- Anchors the cable conduit, a hose and the fibre plug at the top of a laser welding head, so that they don't pull on their connections.
- Datum: lower screw row on an optics block's side face; x = 0 on the beam axis, z up.
- Block: M6 threads at x = −35 and −13, z = 0 and 42. The block ends at z = 52.
- Conduit fitting: four M5 screws at x = 44 and 64, z = 250 and 274.
- Hose: a grommet for an 18 mm hole at x = 24, z = 236.
- Clip for the fibre plug, on an M6 post, at x = 0, z = 206.
- Small sheet cover: M4 screws at x = −20 and 8, z = 113.
- A camera cover occupies the side from x = 10 forwards, up to z = 74.
- Load: 250 N square to the face, at the conduit.
- 80 a year.

Everything to be held lies in one plane beside the head, so a flat laser-cut plate does it without a bend. The holes for clip and cover are tapped in it afterwards.

The shape follows two facts. Beside the block, the camera's cover leaves room only up to x = 10, so the foot is 52 wide and stops at x = 6. Above that cover the plate steps forward and broadens to reach the conduit.

The foot is therefore the weak place. A snag of 250 N at the conduit acts 220 mm above the upper screws: 55 N m. Through the two screw holes, 39 mm of width is left, and at 8 mm thick it sees about 133 MPa. 5052-H32 stands that without yielding. Eight millimetres also gives the M6 clip post and the M4 screws enough thread. Generous corner radii at the top leave no point for a hose to catch on. The cut edges are drawn square and would chafe it, so they must be broken by 0.5 mm all round after cutting.

CAD program (CadQuery, mm):

```python
"""Conduit plate. The z axis is the beam's, and the block's side face lies at y = -45. The lower screw row, z = 0 in the brief, is at z = 198 here."""

import cadquery as cq


def grid(us, vs):
    return [(u, v) for u in us for v in vs]


CLEAR = {5: 5.5, 6: 6.6}  # ISO 273

BLOCK = 45
CONDUIT_PLATE_TAPS = grid((-35, -13), (198, 240))
CONDUIT_PLATE, CONDUIT_PLATE_T = ((-46, 186, 5), (6, 186, 5), (6, 278, 5), (66, 290, 12), (80, 430, 12), (76, 490, 12), (-8, 484, 12), (-18, 380, 30), (-46, 290, 12)), 8
HOSE_HOLE_AT, HOSE_HOLE_D = (24, 434), 18
FOCUS_COVER_TAPS, FOCUS_COVER_TAP_D = grid((-20, 8), (311,)), 4
HEAD_FIBRE_TAP, HEAD_FIBRE_TAP_D = (0, 404), 6  # its clip closes on the plug's body
CONDUIT_SCREWS = grid((44, 64), (448, 472))

plate = (
    cq.Workplane("XZ", origin=(0, -BLOCK, 0))
    .polyline([(x, z) for x, z, _ in CONDUIT_PLATE])
    .close()
    .extrude(CONDUIT_PLATE_T)
)
for x, z, radius in CONDUIT_PLATE:
    corner = cq.selectors.NearestToPointSelector((x, -BLOCK - CONDUIT_PLATE_T / 2, z))
    plate = plate.edges(corner).fillet(radius)

for d, centres in (
    (CLEAR[6], CONDUIT_PLATE_TAPS),
    (CLEAR[5], CONDUIT_SCREWS),
    (HOSE_HOLE_D, [HOSE_HOLE_AT]),
    (HEAD_FIBRE_TAP_D, [HEAD_FIBRE_TAP]),
    (FOCUS_COVER_TAP_D, FOCUS_COVER_TAPS),
):
    holes = (
        cq.Workplane("XZ", origin=(0, -BLOCK, 0))
        .pushPoints(centres)
        .circle(d / 2)
        .extrude(CONDUIT_PLATE_T)
    )
    plate = plate.cut(holes)

result = plate
```
